Design the floor of a bench instrument's sheet frame, its top 22 mm above the base. From the frame's left side, front face and base, the neighbours are: the left foot's inner face at X 18.5; the right wall's inner face at X 316.5, and its front flange from X 302 to 315, at Y 1.5 to 3; and the back wall's rear face at Y 75, its lower edge at Z 38. A 96-way connector hangs below the floor at X 258, Y 60, on screws 90 mm apart. Its pins, a field 80 x 6 mm, are already soldered to a board above and must come in from the rear; plugging in pushes it up with 90 N. Two level host pins, 3.5 mm thick with tops at Z 12, enter from below at X 80 and 236 in the front face. Three sensor blocks are riveted behind that face at X 39, 120.5 and 208.5, by pairs of 3 mm rivets 8.5 mm apart at Z 14. The front rail's five tabs, 9 mm wide, come down behind the same face at X 80, 150.5, 177.5, 245.5 and 278.5. Yearly need: 1,500.

The hard point is the connector: its pins need an open notch exactly where 90 N pushes up. The notch is 82 mm wide and runs from Y 55.5 out through the rear edge, which leaves the floor weak there. Two tabs therefore turn up at the connector's ends. One, at X 198 to 211.5, rises to Z 50 and overlaps the back wall by 12 mm; the other rises to Z 36 on the right wall. Both are spot-welded, and reliefs end their bends.

The part is 1.5 mm stainless, laser-cut and folded. Its front edge turns down as a strip that carries the sensor rivets. Two slots in the strip, 4 mm wide, open into 10 mm funnels and lead the host's pins in; they end at Z 13, 1 mm above the pins. Side laps meet the left foot and the right wall. The strip's right end is spot-welded to the right wall's front flange at X 305.5, Z 15.5. At X 303 the weld would be centred only 1 mm inside the flange's edge, and 1.75 mm of its 5.5 mm spot would hang over. Here the whole spot lies on both sheets, at least 0.75 mm from every edge, the narrow slit below it included.

The model, in CadQuery:

```python
"""Floor."""

import math
import cadquery as cq

WIDTH = 318
DEPTH = 75
T = 1.5
BEND = 2 * T  # from an outside face to where its bend starts
FLOOR = 22  # top of the floor
STEP_X, FOOT_DEPTH, LAP_END = 17, 37, 40
POST_X = 302  # inner edge of the right wall's front flange
GUARD_KNEE, GUARD_LIP, GUARD_ANGLE = 7, 4.5, 30
GUARD_FUNNELS, GUARD_GATE, GUARD_SLITS = (80, 236), (147, 168, 14), (29, 308)
REAR_TAB = (156, 171)
BACK_TIE, WALL_TIE, RELIEF = (198, 211.5, 50), (43, 57, 36), 2  # ends and top of the tabs that hang the floor on back and right wall, one at each end of the connector
FLOOR_WINDOW = (130, 172, 48, 72)
RAIL_TABS = (80, 150.5, 177.5, 245.5, 278.5)
RAIL_TAB_W = 9
RIVET_D = 3
FLOOR_RIVETS = [(38, 68), (310.5, 62)]
FLEX_RIVET = (94, 44)  # holds down the ear of a flat cable that lies on the floor; neither is drawn
MAIN_BOARD_RIVETS = [(206, 44), (262, 34)]
WELD_D = 5.5
WELD_DENT = 0.15
GUARD_WELD = (305.5, 15.5)  # the whole spot lies on the strip and on the right wall's flange, clear of the slit
FOOT_WELDS = [(17, 12), (25, 12)]
SENSOR_X = (39, 120.5, 208.5)
SENSOR_PITCH = 8.5
SENSOR_LEG_W = 14
SENSOR_RIVET_Z = 14
SENSOR_RIVETS = [(x + way * SENSOR_PITCH / 2, SENSOR_RIVET_Z) for x in SENSOR_X for way in (-1, 1)]
CONNECTOR = (258, 60)
CONNECTOR_HOLES = 90
CONTACT_SLOT = (81, 7)
EAR_PITCH = 42
Z_EARS = -33
KEY_HOLE = 3.5  # in floor and main board, for a 2 mm key to the Z motor's screws
MOTOR_X = 47
MOTOR_Y = 25
SLIDE_X = 220
X, Y, Z = cq.Vector(1, 0, 0), cq.Vector(0, 1, 0), cq.Vector(0, 0, 1)


def block(x0, x1, y0, y1, z0, z1):
    return cq.Workplane("XY", origin=(x0, y0, z0)).box(x1 - x0, y1 - y0, z1 - z0, centered=False)


def bend(start, end, first, second, t=T):
    """A sheet's bend about the line start-end, from the direction first round to second."""
    start, end = cq.Vector(*start), cq.Vector(*end)
    section = cq.Wire.makePolygon(
        [start + first * t, end + first * t, end + first * (2 * t), start + first * (2 * t)], close=True
    )
    angle = math.degrees(first.getAngle(second))
    return cq.Workplane(obj=cq.Solid.revolve(section, [], angle, start, start + first.cross(second)))


welded = True

left, right, knee, rear = STEP_X + T + BEND, WIDTH - T - BEND, FLOOR - BEND, DEPTH + T
guard0, guard1, (gate0, gate1, gate_top) = STEP_X + 3.5, WIDTH - 2, GUARD_GATE
lips = [
    (GUARD_SLITS[0] + 1, GUARD_FUNNELS[0] - 5),
    (GUARD_FUNNELS[0] + 5, gate0),
    (gate1, GUARD_FUNNELS[1] - 5),
    (GUARD_FUNNELS[1] + 5, GUARD_SLITS[1] - 1),
]
tilt = cq.Vector(0, math.cos(math.radians(GUARD_ANGLE)), -math.sin(math.radians(GUARD_ANGLE)))
notch, fold = CONTACT_SLOT[0] / 2 + 0.5, FLOOR + T
(back0, back1, back_top), (wall0, wall1, wall_top) = BACK_TIE, WALL_TIE

floor = (
    cq.Workplane("XY", origin=(0, 0, FLOOR))
    .polyline([
        (left + 2, BEND), (POST_X - 2.5, BEND), (POST_X - 2.5, 6), (right, 6),
        (right, rear), (left, rear), (left, 6), (left + 2, 6),
    ])
    .close()
    .extrude(-T)
    .edges("|Z and >Y")
    .fillet(1)
    .cut(block(*FLOOR_WINDOW, FLOOR - T, FLOOR).edges("|Z").fillet(0.5))
    .pushPoints([(FLOOR_WINDOW[0] - 8, 66)])
    .slot2D(8, 5)
    .cutBlind(-T)
    # board and connector come in from the rear, soldered
    .cut(
        block(
            CONNECTOR[0] - notch, CONNECTOR[0] + notch,
            CONNECTOR[1] - CONTACT_SLOT[1] / 2 - 1, rear + 2,
            FLOOR - T, FLOOR,
        )
        .edges("|Z")
        .fillet(1)
    )
    .cut(block(back0 - RELIEF / 2, CONNECTOR[0], DEPTH - T, rear + 2, FLOOR - T, FLOOR))
    # reliefs at the ends of the bends
    .pushPoints([(back0 - RELIEF / 2, DEPTH), (back1 + RELIEF / 2, DEPTH)])
    .slot2D(2 * (T + RELIEF), RELIEF, 90)
    .cutBlind(-T)
    .pushPoints([(right, (LAP_END + wall0) / 2)])
    .slot2D(2 * RELIEF, wall0 - LAP_END)
    .cutBlind(-T)
    .pushPoints([(right, wall1 + RELIEF / 2)])
    .slot2D(2 * RELIEF, RELIEF)
    .cutBlind(-T)
    .pushPoints([(CONNECTOR[0] + way * CONNECTOR_HOLES / 2, CONNECTOR[1]) for way in (-1, 1)])
    .hole(2.7)
    .pushPoints([*FLOOR_RIVETS, FLEX_RIVET, *MAIN_BOARD_RIVETS])
    .hole(RIVET_D)
    .center(SLIDE_X + MOTOR_X, MOTOR_Y)
    .polarArray(EAR_PITCH / 2, Z_EARS, 360, 2)
    .hole(KEY_HOLE)
)

for x, way, end in ((left, -1, FOOT_DEPTH), (right, 1, LAP_END)):  # laps for the side walls
    floor = floor.union(bend((x, 6, knee), (x, end, knee), Z, X * way))
    floor = floor.union(block(*sorted((x + way * T, x + way * BEND)), 6, end, 7, knee))

# ties, which carry the connector's mating force
floor = (
    floor.union(bend((back0, DEPTH - T, fold), (back1, DEPTH - T, fold), -Z, Y))
    .union(block(back0, back1, DEPTH, rear, fold, back_top).edges("|Y and >Z").fillet(2))
    .union(bend((right, wall0, fold), (right, wall1, fold), -Z, X))
    .union(block(right + T, right + 2 * T, wall0, wall1, fold, wall_top).edges("|X and >Z").fillet(2))
)

floor = floor.union(bend((REAR_TAB[0], rear, knee), (REAR_TAB[1], rear, knee), Z, Y)).union(
    block(*REAR_TAB, rear + T, rear + 2 * T, -2, knee).edges("|Y and <Z").fillet(2)
)

# guard strip
guard = (
    block(guard0, guard1, 0, T, GUARD_KNEE, knee)
    .union(block(guard0, GUARD_SLITS[0], 0, T, BEND, GUARD_KNEE))
    .union(block(GUARD_SLITS[1], guard1, 0, T, BEND, GUARD_KNEE))
    .cut(block(gate0, gate1, 0, T, 0, gate_top))
)
for x in GUARD_SLITS:
    guard = guard.cut(block(x - 1, x + 1, 0, T, 0, 12))
for x in GUARD_FUNNELS:
    guard = guard.cut(
        cq.Workplane("XZ")
        .polyline([
            (x - 5, GUARD_KNEE), (x + 5, GUARD_KNEE), (x + 2, 9.5),
            (x + 2, 13), (x - 2, 13), (x - 2, 9.5),
        ])
        .close()
        .extrude(-T)
        .edges("|Y and >Z")
        .fillet(0.5)
    )
guard = guard.cut(cq.Workplane("XZ").pushPoints(SENSOR_RIVETS).circle(RIVET_D / 2).extrude(-T))
floor = floor.union(bend((left + 2, BEND, knee), (POST_X - 2.5, BEND, knee), Z, -Y)).union(guard)

for k, (x0, x1) in enumerate(lips):  # lead-in lip, cut back at the funnels
    funnel, end, way = (x0, x1, -1) if k % 2 else (x1, x0, 1)
    lip = (
        cq.Workplane(cq.Plane(origin=cq.Vector(0, -T, GUARD_KNEE) + tilt * T, xDir=X, normal=tilt))
        .moveTo(end, 0)
        .lineTo(funnel, 0)
        .lineTo(funnel - way * 4.5, GUARD_LIP)
        .lineTo(end + way * 2, GUARD_LIP)
        .tangentArcPoint((end, GUARD_LIP - 2), relative=False)
        .close()
        .extrude(T)
    )
    floor = floor.union(bend((x0, -T, GUARD_KNEE), (x1, -T, GUARD_KNEE), Y, tilt)).union(lip)

for x0, x1 in ((guard0, GUARD_SLITS[0] - 1), (GUARD_SLITS[1] + 1, guard1)):  # feet
    floor = floor.union(bend((x0, BEND, BEND), (x1, BEND, BEND), -Y, -Z))
    floor = floor.union(block(x0, x1, BEND, 14, 0, T))

for x in RAIL_TABS:
    floor = floor.cut(
        block(x - RAIL_TAB_W / 2 - 0.5, x + RAIL_TAB_W / 2 + 0.5, 0, BEND + 0.8, knee - 0.8, FLOOR)
    )
for x in SENSOR_X:
    floor = floor.cut(
        block(x - SENSOR_LEG_W / 2 - 0.2, x + SENSOR_LEG_W / 2 + 0.2, 0, 6.2, knee - 0.8, FLOOR)
    )

if welded:
    floor = floor.cut(
        cq.Workplane("XZ").pushPoints([GUARD_WELD]).circle(WELD_D / 2).extrude(-WELD_DENT)
    ).cut(
        cq.Workplane("YZ", origin=(left - T, 0, 0))
        .pushPoints(FOOT_WELDS)
        .circle(WELD_D / 2)
        .extrude(-WELD_DENT)
    )

result = floor
```
